- Task: the housing of a small flexible-vane pump that feeds one spray head with 3 L/min, against up to 2 bar.
- Datum: shaft axis, with z = 0 at the mounting bracket's face.
- Motor: 6 mm shaft, ending at z = 24. A 15.9 mm pilot stands 1.6 mm proud of the bracket. Four M3 screws at (±10, ±17.5) run through pump and bracket into the motor.
- Shaft seal: 6 x 16 x 5 mm.
- Wheel: eight rubber vanes, 14.8 mm tip radius, 15.8 mm wide, starting at z = 10.1. It needs a chamber that bends the vanes between outlet and inlet.
- Cover: a flat plate at z = 26 with a 30 x 1.5 mm O-ring, centred at y = -1.
- Hoses: 8 mm bore, one on each side, ends at x = ±30, y = 4, z = 17.
- Pesticide and fertiliser inside and out.
- Speed up to 4,500 rpm.
- 4,000 a year.

Chamber, seal seat and hose tails must line up and resist farm chemicals, which suits one moulding in PP-GF30. It parts at z = 17, through the tails, and two slides core their bores.

- The chamber is 28 mm wide and 16 mm deep, so the vane tips are squeezed by 0.8 mm. On one side a cam cuts the radius to 12.2 mm. Displacement over the wheel's width is π(14² - 12.2²) x 15.8 mm³ = 2.3 mL a turn, so 3 L/min needs about 1,300 rpm plus leakage.
- One 16 mm seat, 7 mm deep, takes the seal and the motor's pilot. The pilot centres the housing on the shaft.
- The wall is about 3.4 mm at its thinnest beside the chamber: 0.2 MPa x 14 / 3.4 = 0.8 MPa. A groove round the seal seat avoids a thick lump that would sink.
- The outside is shifted 1 mm away from the cam, in line with the O-ring. Barbs on the tails hold the hoses.

The model, in FreeCAD:

```python
"""Pump body. A cam between the ports bends the vanes from outlet to inlet: 2.3 mL a turn, 7.5 L/min at 3,800 rpm."""

import math
import FreeCAD as App
import Part
from FreeCAD import Vector


def turned(x, y, angle):
    a = math.radians(angle)
    return x * math.cos(a) - y * math.sin(a), x * math.sin(a) + y * math.cos(a)


SIDES = (-1, 1)
PUMP_SCREWS = [(x, y) for x in (-10, 10) for y in (-17.5, 17.5)]
PUMP_H, PUMP_OFF, CHAMBER_D, CHAMBER_FLOOR, CAM_LIFT, PORT_Z, PORT_OFF, PORT_REACH = 26, 1, 28, 10, 1.8, 17, 4, 30
LIP_SEAL_D = 16
LIP_SEAT = 7


def drafted(d, length, draft, base, direction):
    """A round pin that narrows away from its base."""
    tip_r = d / 2 - length * math.tan(math.radians(draft))
    return Part.makeCone(d / 2, tip_r, length, base, direction)


def pad(d, at, z0, z1, draft):
    """Round pins from z0 to z1, which narrow toward z1."""
    direction = Vector(0, 0, 1 if z1 > z0 else -1)
    return [drafted(d, abs(z1 - z0), draft, Vector(x, y, z0), direction) for x, y in at]


def spun(profile):
    """Revolves (radius, z) corners about the Z axis."""
    points = [Vector(x, 0, z) for x, z in profile]
    face = Part.Face(Part.makePolygon(points + points[:1]))
    return face.revolve(Vector(0, 0, 0), Vector(0, 0, 1), 360)


HOSE_TAIL = [(0, 0), (3.9, 0), (4.7, -3), (4.7, -3.4), (4.1, -3.4), (4.1, -16), (0, -16)]  # barbed, for a hose of 8 mm bore


def hose_tail(tip, direction):
    tail = spun(HOSE_TAIL)
    tail.Placement = App.Placement(tip, App.Rotation(Vector(0, 0, 1), direction))
    return tail


def tail_core(tip, direction):
    return drafted(5.8, 19, 1, tip, direction * -1)


PUMP_MIDDLE = [(0, -PUMP_OFF)]
PUMP_TAILS = [(Vector(s * PORT_REACH, PORT_OFF, PORT_Z), Vector(s, 0, 0)) for s in SIDES]

r, cam = CHAMBER_D / 2, CHAMBER_D / 2 - CAM_LIFT
CORNER_R = 5


def chamber_wire(z, inset=0):
    """Outline of the chamber: a round bottom, the cam on top, and tangent flats with rounded corners between them."""
    flat = math.degrees(math.acos(cam / r))  # direction of the flat's normal
    low = flat - math.degrees(math.acos((cam - CORNER_R) / (r - CORNER_R)))  # direction of the corner's centre

    def polar(radius, angle, height=0):
        x, y = turned(radius, 0, angle)
        return Vector(x, y, height)

    def left(p):
        return Vector(-p.x, p.y, p.z)

    centre = polar(r - CORNER_R, low, z)
    a = centre + polar(CORNER_R - inset, low)
    b = centre + polar(CORNER_R - inset, (low + flat) / 2)
    c = centre + polar(CORNER_R - inset, flat)
    d = polar(cam - inset, flat, z)
    curves = [
        Part.Arc(left(a), Vector(0, inset - r, z), a),
        Part.Arc(a, b, c),
        Part.LineSegment(c, d),
        Part.Arc(d, Vector(0, cam - inset, z), left(d)),
        Part.LineSegment(left(d), left(c)),
        Part.Arc(left(c), left(b), left(a)),
    ]
    return Part.Wire([curve.toShape() for curve in curves])


solids = []
for z in (0, PUMP_H):
    solids += pad(CHAMBER_D + 7, PUMP_MIDDLE, PORT_Z, z, 0.6)
    solids += pad(8.4, PUMP_SCREWS, PORT_Z, z, 0.6)
    solids += pad(5.4, [(0.84 * x, 0.84 * y) for x, y in PUMP_SCREWS], PORT_Z, z, 0.6)
for tip, direction in PUMP_TAILS:
    solids.append(hose_tail(tip, direction))
body = solids[0].multiFuse(solids[1:]).removeSplitter()

for tip, direction in PUMP_TAILS:
    body = body.cut(tail_core(tip, direction))
inset = (PUMP_H - CHAMBER_FLOOR) * math.tan(math.radians(0.55))
chamber = Part.makeLoft([chamber_wire(PUMP_H), chamber_wire(CHAMBER_FLOOR, inset)], True, True)
body = body.cut(chamber)
body = body.cut(spun([(10.5, 0), (14.2, 0), (14, 7), (10.7, 7)]))
body = body.cut(Part.makeCylinder(LIP_SEAL_D / 2, LIP_SEAT))  # seat of a 6 x 16 x 5 lip seal, and of the motor's pilot behind it
body = body.cut(Part.makeCylinder(7 / 2, CHAMBER_FLOOR - LIP_SEAT, Vector(0, 0, LIP_SEAT)))
for z in (0, PUMP_H):
    for hole in pad(3.7, PUMP_SCREWS, z, PORT_Z, 0.5):
        body = body.cut(hole)

result = body.removeSplitter()
Part.show(result)
```
